This part holds the stepper motor that drives a gantry's long axis through a short toothed belt. Positions are from the motor's axis, which is horizontal.

- Motor: 57 mm frame, pilot 38.1 mm, four M4 screws on a 47.14 mm square, nuts on the far side.
- The driven shaft is parallel, 70 mm above. The belt pulls up to 400 N toward it, 19.5 mm in front of the motor's face.
- The belt is tensioned by shifting the motor at least 2 mm up or down.
- The only support is a welded steel frame tube. Its face is vertical, 35 mm behind the axis, and is flat from 1 mm to 33 mm above the axis, between rounded corners.
- Keep below 55 mm above the axis, where the driven wheel's hub turns.
- 120 a year, inside a closed cabinet.

With one steel tube to hold on to, a flat S235 plate welded by its edge needs no bracket or screws. It is laser-cut from 6 mm sheet, 75 x 76 mm, and its top stops at 36 mm, so its rear edge meets the tube over the whole 32 mm flat.

That seam is the weak section. The belt's 400 N acts 35 mm away: 14,000 N mm over 6 x 32² / 6 = 1,024 mm³ is 14 MPa. The belt also runs 16.5 mm beside the plate's middle, which twists the same section with 6,600 N mm, about 20 MPa. Both are low, so the lower half of the edge can hang free.

Tensioning is cut into the plate. The four screw slots are 5 x 9 mm and upright, and the pilot's opening is 38.5 mm wide and 43.1 mm high. The motor can move 2.5 mm each way, while the narrow width of the pilot's opening keeps it in line under the shaft.

The part in build123d (millimetres):

```python
"""Y motor plate. About the motor's axis; the slots tension the belt."""

import math
from build123d import *

CUT = Mode.SUBTRACT
NEMA23_BOLTS = 47.14
NEMA23_PILOT = 38.1


def grid(us, vs):
    return [(u, v) for u in us for v in vs]


def both(u, middle=0):
    return middle - u, middle + u


def square(side, u=0, v=0):
    return grid(both(side / 2, u), both(side / 2, v))


def row(count, pitch, middle=0):
    return [middle + (k - (count - 1) / 2) * pitch for k in range(count)]


DEPTH = 1100
TUBE = 40
PAD = 6
CROSS_Y = row(3, 330, 595)
Y_MIDDLE = CROSS_Y[1]
Y_END = 430
SHAFT_Y = Y_MIDDLE + Y_END


def outline(corners):
    """A face through corners (u, v), or (u, v, radius) where they are rounded."""
    spots, edges = [], []
    for before, here, after in zip(corners[-1:] + corners[:-1], corners, corners[1:] + corners[:1]):
        p, radius = Vector(*here[:2]), here[2] if len(here) > 2 else 0
        a, b = (Vector(*before[:2]) - p).normalized(), (Vector(*after[:2]) - p).normalized()
        half = math.radians(a.get_angle(b)) / 2
        spots.append((p + a * (radius / math.tan(half)), p + (a + b).normalized() * (radius / math.sin(half) - radius), p + b * (radius / math.tan(half))) if radius else (p,))
    for here, after in zip(spots, spots[1:] + spots[:1]):
        if len(here) > 1:
            edges.append(Edge.make_three_point_arc(*here))
        if (after[0] - here[-1]).length > 1e-6:
            edges.append(Edge.make_line(here[-1], after[0]))
    return Face(Wire(edges))


def oblong(us, vs, radius=0):
    return [(us[0], vs[0], radius), (us[1], vs[0], radius), (us[1], vs[1], radius), (us[0], vs[1], radius)]


def prism(axis, corners, limits, mode=Mode.ADD, spots=((0, 0),)):
    """An outline extruded along "x", "y" or "z" between two limits; its corners give the two other coordinates, in the order x, y, z."""
    plane = {"x": Plane.YZ.offset(min(limits)), "y": Plane.XZ.offset(-max(limits)), "z": Plane.XY.offset(min(limits))}[axis]
    with BuildSketch(plane) as sketch:
        with Locations(*spots):
            add(outline(corners))
    extrude(sketch.sketch, amount=abs(limits[1] - limits[0]), dir=plane.z_dir, mode=mode)


def slots(axis, spots, along, across, limits):
    prism(axis, oblong(both(along / 2), both(across / 2), min(along, across) / 2), limits, CUT, spots)


with BuildPart() as part:
    prism("x", [(-40, -40, 5), (DEPTH - TUBE - SHAFT_Y, -40), (DEPTH - TUBE - SHAFT_Y, 36), (-40, 36, 5)], (-PAD, 0))
    slots("x", [(0, 0)], NEMA23_PILOT + 0.4, NEMA23_PILOT + 5, (-PAD, 0))
    slots("x", square(NEMA23_BOLTS), 5, 9, (-PAD, 0))

result = part.part
```
